This is the last gear of a toy robot's wheel drive and the shaft that turns the wheel. Heights count outward from the frame plate's outer face. An acetal pinion of 10 teeth, module 0.5, shifted by +0.35, drives it from 11.5 mm away at heights 6.3 to 10.7 mm, and the wheel must turn 3.6 times slower. The shaft runs in greased acetal: a 2.95 mm bore through the 2.2 mm plate, and a bore in the lid that narrows from 7.14 mm at height 11.2 to 7.02 mm at 17. The lid leaves a radius of 9.6 mm for the gear. Below height 6.3 mm a neighbouring gear leaves a radius of only 2.1 mm. The wheel has a hexagonal socket that narrows from 5.56 mm across flats at 17.4 mm to 5.43 mm at 23.3 mm, and a 2.2 x 9.5 mm tapping screw on the axis, whose head bears at 24.9 mm. Stall torque is 0.116 N m either way. Two go into each robot, 300,000 a year in all.

Gear and shaft can be one moulding, which removes a press fit that 0.116 N m would have to pass through. I choose nylon, because pinion and bearings are acetal and unlike plastics wear each other less.

The ratio asks for 36 teeth. They are shifted by -0.35 to keep the 11.5 mm centres, and their tips reach 9.3 mm radius. At stall the teeth carry 0.116 / 0.009 = 13 N over a 3.8 mm face. Behind them the disc is cored to a 1.6 mm web, so that it cools evenly and stays round.

A 2.8 mm stub runs in the plate and a journal of 6.9 to 7 mm in the lid, one on each side of the teeth. The journal tapers with its bore and keeps 0.15 mm of play all along. A 9 mm collar takes thrust against the lid. Beyond it a hexagon 6.1 mm long, which narrows with its socket from 5.5 to 5.37 mm across flats, drives the wheel; with its 1.8 mm screw hole it sees about 4 MPa at stall. The gate sits on the stub's end, on the axis.

The model, in build123d:

```python
"""Output gear."""

import math
from build123d import *

PIN_DRAFT = 0.6  # on ribs, bosses and bores
PLAY = 0.2  # between mouldings that move on each other
FIT = 0.1  # between mouldings that locate each other
PILOT = {2.2: 1.8, 2.6: 2.1}
MODULE, BACKLASH = 0.5, 0.08
PINION_TEETH = 10
OUTPUT_TEETH = 36
SHIFT = 0.35  # profile shift: plus on the pinions, minus on the wheels
FRAME_Z = 16
PLATE_T = 2.2
GEARS_Z = FRAME_Z + PLATE_T  # the gears' heights count from here
OUTPUT_FACE = (6.8, 10.6)
GEAR_ROOM = 11.2
GEAR_WEB = 1.6
STUB_D, STUB_END_D, JOURNAL_D, JOURNAL_END = 3.6, 2.8, 7, 35.4
HEX_AF, HEX_END = 5.5, 41.5


def slope(degrees):
    return math.tan(math.radians(degrees))


def polar(radius, degrees):
    return radius * math.cos(math.radians(degrees)), radius * math.sin(math.radians(degrees))


def rod(start, end, d, draft=0):
    """A boss, pin or hole: d across at start, widening toward end by draft (narrowing, if it is negative)."""
    way = Vector(end) - Vector(start)
    if draft:
        return Solid.make_cone(d / 2, d / 2 + way.length * slope(draft), way.length, Plane(start, z_dir=way))
    return Solid.make_cylinder(d / 2, way.length, Plane(start, z_dir=way))


def along(at, way, distance):
    return Vector(at) + Vector(way) * distance


def pilot(at, way, depth, screw):
    """The cored hole in a boss, with its lead-in."""
    with BuildPart() as hole:
        add(rod(along(at, way, -0.1), along(at, way, depth), PILOT[screw], -PIN_DRAFT))
        add(rod(along(at, way, 0.3), along(at, way, -0.15), PILOT[screw] - 0.1, 35))
    return hole.part


def turned(points, corner=0):
    """An outline of (radius, z) turned about z."""
    with BuildPart() as solid:
        with BuildSketch(Plane.XZ) as outline:
            with BuildLine():
                Polyline(*points, close=True)
            make_face()
            if corner:
                fillet([v for v in outline.vertices() if v.X > 0.01], corner)
        revolve(axis=Axis.Z)
    return solid.part


def hexagon(start, end, flats, draft=0):
    """A hexagon of that width at start, which narrows toward end by draft."""
    way = Vector(end) - Vector(start)
    with BuildPart() as solid:
        with BuildSketch(Plane(start, x_dir=(0, 1, 0) if abs(way.X) > 1e-6 else (1, 0, 0), z_dir=way)):
            RegularPolygon(flats / 2, 6, major_radius=False)
        extrude(amount=way.length, taper=draft)
    return solid.part


Z = Vector(0, 0, 1)


def tip_radius(teeth):
    return MODULE * (teeth / 2 + (0.85 + SHIFT if teeth == PINION_TEETH else 1 - SHIFT))


def teeth_outline(teeth):
    """Involute teeth of 20 degrees; the first lies on +x."""
    shift = SHIFT if teeth == PINION_TEETH else -SHIFT
    pitch, angle = MODULE * teeth / 2, math.radians(20)
    base, root, tip = pitch * math.cos(angle), pitch - MODULE * (1.25 - shift), tip_radius(teeth)
    thick = MODULE * (math.pi / 2 + 2 * shift * math.tan(angle)) - BACKLASH / 2

    def half(r):
        roll = math.acos(min(base / r, 1))
        return math.degrees(thick / 2 / pitch + math.tan(angle) - angle - math.tan(roll) + roll)

    flank = (base, (base + tip) / 2, tip)
    with BuildSketch() as outline:
        with BuildLine():
            for k in range(teeth):
                turn = 360 * k / teeth
                rising, falling = ([polar(r, turn + way * half(r)) for r in flank] for way in (-1, 1))
                ThreePointArc(*rising)
                Line(rising[2], falling[2])
                ThreePointArc(*falling[::-1])
                Polyline(falling[0], polar(root, turn + half(base)), polar(root, turn + 360 / teeth - half(base)), polar(base, turn + 360 / teeth - half(base)))
        make_face()
    return outline.sketch


def toothed(teeth, z0, z1):
    with BuildPart() as solid:
        extrude(Pos(0, 0, z0) * teeth_outline(teeth), amount=z1 - z0, dir=Z)
    return solid.part


def web_recess(teeth, face, hub_d):
    """Cores a gear wheel out to an even web."""
    rim = tip_radius(teeth) - 2.5
    return turned([(hub_d / 2, face[0] - 0.1), (rim, face[0] - 0.1), (rim - 0.1, face[1] - GEAR_WEB), (hub_d / 2 + 0.1, face[1] - GEAR_WEB)])


journal_end, hex_end = JOURNAL_END - GEARS_Z, HEX_END - GEARS_Z
with BuildPart() as gear:
    add(toothed(OUTPUT_TEETH, *OUTPUT_FACE))
    add(web_recess(OUTPUT_TEETH, OUTPUT_FACE, STUB_D), mode=Mode.SUBTRACT)
    add(rod((0, 0, FIT), (0, 0, OUTPUT_FACE[1] - 1), STUB_D, PIN_DRAFT))
    add(rod((0, 0, PLAY - PLATE_T), (0, 0, 1), STUB_END_D))
    add(rod((0, 0, OUTPUT_FACE[1]), (0, 0, GEAR_ROOM - PLAY), JOURNAL_D + 2))  # thrust collar
    add(rod((0, 0, journal_end), (0, 0, OUTPUT_FACE[1]), JOURNAL_D - 0.14, PIN_DRAFT))
    add(hexagon((0, 0, journal_end), (0, 0, hex_end), HEX_AF, PIN_DRAFT))  # drives the wheel
    chamfer(gear.faces().sort_by(Axis.Z)[-1].edges() + gear.faces().sort_by(Axis.Z)[0].edges(), 0.3)
    add(pilot((0, 0, hex_end), -Z, hex_end - OUTPUT_FACE[1], 2.2), mode=Mode.SUBTRACT)

result = gear.part
```
